Inside a 16 A safety switch, live and neutral must each pass once through a current-sensing ring and then return to the circuit board. This part is one of these two paths, so 80,000 are needed a year.

Heights are measured down from the board's underside.

- The board is 1.6 mm thick. One hole, 2.1 mm wide, lies 3.5 mm off the ring's centre. The other is a slot, 3.1 × 2.1 mm, 66.1 mm away and roughly square to that offset.
- The ring's case hangs under the board: 17 mm high, 21 mm across, with a 12 mm bore.
- Both paths share the bore. Each wears an insulating sleeve with a 0.5 mm wall.
- The path carries 16 A continuously at 230 V, in a closed housing where heat matters.
- Both ends are soldered on the board's top.

Sixteen amperes in a closed housing call for copper. A 1.8 mm wire has 2.5 mm² and carries 6.3 A/mm². Its length of about 106 mm has some 0.7 milliohm and gives off less than 0.2 W. Tinning helps it solder.

The wire is cut and bent to a plain staple. One leg drops through the ring, the back lies across the case, and the other leg returns to the board. The back's centre line is 18.5 mm below the board: 17 mm of ring plus half of the 3 mm sleeve. The back therefore lies against the ring's case, with its sleeve between them.

Both bends have a 3 mm radius. The first ends 3 mm from the leg, before the bore's edge, which is at least 4.7 mm away, so the sleeve does not ride on the rim. The ends stand 1.2 mm out of the board for soldering. The slot takes up errors of the span.

The part in FreeCAD (millimetres):

```python
"""Primary conductor."""

import math

import FreeCAD as App
import Part
from FreeCAD import Vector

BOARD_T = 1.6
PIN_TAIL = 1.2
SUM_RING, SUM_RING_SIZE = (-7.5, 6.5), (21, 12, 17)
EARTH_RING = (29.5, -15)
WIRE_D = 1.8
WIRE_SLEEVE_D = 3
WIRE_BEND = 3
WIRE_PITCH = 7
WIRE_STARTS = [(SUM_RING[0], SUM_RING[1] + WIRE_PITCH / 2), (SUM_RING[0], SUM_RING[1] - WIRE_PITCH / 2), EARTH_RING]  # L, N, PE
WIRE_ENDS = [(58.5, y) for y in (13, 0, -13)]
PRIMARY_WIRE = (math.dist(WIRE_STARTS[0], WIRE_ENDS[0]), SUM_RING_SIZE[2] + WIRE_SLEEVE_D / 2)  # span and rise: it lies on its ring


def make_conductor(span, rise, d=WIRE_D, end=BOARD_T + PIN_TAIL):
    mid = WIRE_BEND * (1 - math.sqrt(0.5))  # inset of the middle of a bend
    start = Vector(0, 0, end)
    a = Vector(0, 0, -rise + WIRE_BEND)
    b = Vector(WIRE_BEND, 0, -rise)
    c = Vector(span - WIRE_BEND, 0, -rise)
    e = Vector(span, 0, -rise + WIRE_BEND)
    path = Part.Wire([
        Part.LineSegment(start, a).toShape(),
        Part.Arc(a, Vector(mid, 0, -rise + mid), b).toShape(),
        Part.LineSegment(b, c).toShape(),
        Part.Arc(c, Vector(span - mid, 0, -rise + mid), e).toShape(),
        Part.LineSegment(e, Vector(span, 0, end)).toShape(),
    ])
    profile = Part.Wire([Part.Circle(start, Vector(0, 0, 1), d / 2).toShape()])
    return path.makePipeShell([profile], True, False)


result = make_conductor(*PRIMARY_WIRE)
Part.show(result)
```
